A liquid sampler pierces septa and presses on an injection seat with this hollow needle, at up to 40 N. Take as origin the point where its upright axis meets the horizontal axis of the union that feeds it. The inlet ends in the union's port, 29.8 mm back; the tip is 52.5 mm down. At the corner a round seat of 4 mm radius, centred 3.4 mm back and 3.4 mm down, takes the thrust. A sheath of 2 mm outside, welded round the horizontal run from 28.6 to 3.4 mm back, stiffens it against the septum's pull. Near the tip the needle slides through a foot with a 1.8 mm eye, which it enters sideways through a 1.4 mm slot. The needle may hold 7 µl at most, and the samples are in organic solvents and dilute acids. Users replace it, but count 600 a year for new units.

Thrust sets the outside, hold-up the inside. The free length from the bend to the tip is 49 mm. Taken as pinned at both ends, a 1.2 mm tube with a 0.3 mm bore buckles at about 80 N, twice the load, while a 1.0 mm tube would give way at 38 N. At 1.2 mm it still passes the foot's 1.4 mm slot.

The tube is about 81 mm long, so a 0.3 mm bore holds 5.7 µl.

Stainless 316 stands the solvents and dilute acids, and drawn capillary tube of it can be bent cold. One bend of 3.4 mm radius to the tube's middle gives 4 mm outside, so the knee lies fully in its seat. The seat then turns the thrust: it presses the horizontal run back against the union with up to 40 N, but doesn't bend it.

The tip is bevelled all round by 0.3 mm. That leaves a 0.6 mm end round the central bore, which enters a septum more easily than a square end.

The part in CadQuery (millimetres):

```python
"""Needle. X runs forward and Z up; the brief's origin lies at X = 90, Z = -5.5."""

import cadquery as cq

NEEDLE_RADIUS = 90
LEAD_IN = 0.3
CARRIER = 8.5
YOKE = 3.5
PUSHER_LENGTH = 70
ROD_STOP = 0.5
FOOT_LEVEL = CARRIER + YOKE - PUSHER_LENGTH - 2 * ROD_STOP
NEEDLE_D, NEEDLE_BORE, NEEDLE_Z, NEEDLE_BEND = 1.2, 0.3, -5.5, 3.4
NEEDLE_TIP = FOOT_LEVEL + 1
BODY_X = (52, 64.4)
FITTING_DEPTH = 8.2
NEEDLE_START = BODY_X[0] + FITTING_DEPTH

path = (
    cq.Workplane("XZ")
    .moveTo(NEEDLE_START, NEEDLE_Z)
    .lineTo(NEEDLE_RADIUS - NEEDLE_BEND, NEEDLE_Z)
    .tangentArcPoint((NEEDLE_RADIUS, NEEDLE_Z - NEEDLE_BEND), relative=False)
    .lineTo(NEEDLE_RADIUS, NEEDLE_TIP)
)

needle = (
    cq.Workplane("YZ", origin=(NEEDLE_START, 0, NEEDLE_Z))
    .circle(NEEDLE_D / 2)
    .circle(NEEDLE_BORE / 2)
    .sweep(path)
    .faces("<Z")
    .edges(cq.selectors.RadiusNthSelector(-1))
    .chamfer(LEAD_IN)
)

result = needle
```
